At the front of a sliding 14 mm rod, a small shock absorber meets a fixed stop and brakes a carriage. The part wanted here carries that absorber in line with the rod. The rod's end has an M8 thread, 14 mm deep. The absorber is a tube with M12 x 1 outside, 40 long, with a locknut 18 across flats; its nose must stand 48 mm ahead of the rod's end face, adjustable by a millimetre or so. A beam runs 19 mm below the rod's axis. Each stop brings 2.5 J over 10 mm of travel, some 400 times an hour. 400 parts a year, used in oil mist.

2.5 J over 10 mm is a mean push of 250 N straight along the axis, so strength hardly matters and easy turning does. I use free-cutting steel 11SMnPb30, turned from bar and blackened.

The body is 26 mm across and 34 long. Inside its chamfer that leaves a 20 mm face for the locknut, 18 across flats, and it stays 6 mm clear of the beam. With the nose at 48 mm, the absorber sits 26 mm deep. The M12 x 1 thread is 27 deep, so it can go 1 mm further in, or come out.

Behind, an M8 stud 12 long screws into the rod. A relief of 6 mm, 3 wide, at its root lets the shoulder pull up flat on the rod's face, so the push passes through that face and not through the thread. Both ends have 3 mm chamfers.

Two flats, 22 mm across and 10 mm long, are milled midway along the body. A body round all over gives a spanner no hold: with oil on it, it can neither be pulled up firmly on the rod nor be kept from turning while the locknut is worked. The flats leave 5 mm of wall beside the M12 thread.

The part in CadQuery (millimetres):

```python
"""Absorber holder."""

import math
import cadquery as cq

DRILL_POINT = 140

HOLDER_D, HOLDER_L, HOLDER_STUD = 26, 34, 12
HOLDER_FLATS, HOLDER_FLATS_L = 22, 10  # for a spanner, midway along the body
RELIEF_D, RELIEF_W = 6, 3  # at the root of the M8 stud, DIN 76
BUFFER_M = 12
THREAD_PITCH, THREAD_DEPTH, THREAD_DRILLED = 1, 27, 29


def turned(profile):
    """Revolves points (radius, z) about the z axis."""
    return cq.Workplane("XZ").polyline(profile).close().revolve(360, (0, 0, 0), (0, 1, 0))


HOLDER_PROFILE = [
    (0, -HOLDER_STUD),
    (3.2, -HOLDER_STUD),
    (4, 0.8 - HOLDER_STUD),
    (4, -RELIEF_W),
    (RELIEF_D / 2, -RELIEF_W),
    (RELIEF_D / 2, 0),
    (HOLDER_D / 2 - 3, 0),
    (HOLDER_D / 2, 3),
    (HOLDER_D / 2, HOLDER_L - 3),
    (HOLDER_D / 2 - 3, HOLDER_L),
    (0, HOLDER_L),
]

core = BUFFER_M - THREAD_PITCH
point = core / 2 / math.tan(math.radians(DRILL_POINT / 2))
HOLDER_THREAD = [
    (0, HOLDER_L),
    (BUFFER_M / 2, HOLDER_L),
    (BUFFER_M / 2, HOLDER_L - THREAD_DEPTH),
    (core / 2, HOLDER_L - THREAD_DEPTH),
    (core / 2, HOLDER_L - THREAD_DRILLED),
    (0, HOLDER_L - THREAD_DRILLED - point),
]

flats = (
    cq.Workplane("XY", origin=(0, 0, (HOLDER_L - HOLDER_FLATS_L) / 2))
    .rarray(1, HOLDER_FLATS + HOLDER_D, 1, 2)
    .rect(2 * HOLDER_D, HOLDER_D)
    .extrude(HOLDER_FLATS_L)
)

result = turned(HOLDER_PROFILE).cut(flats).cut(turned(HOLDER_THREAD))
```
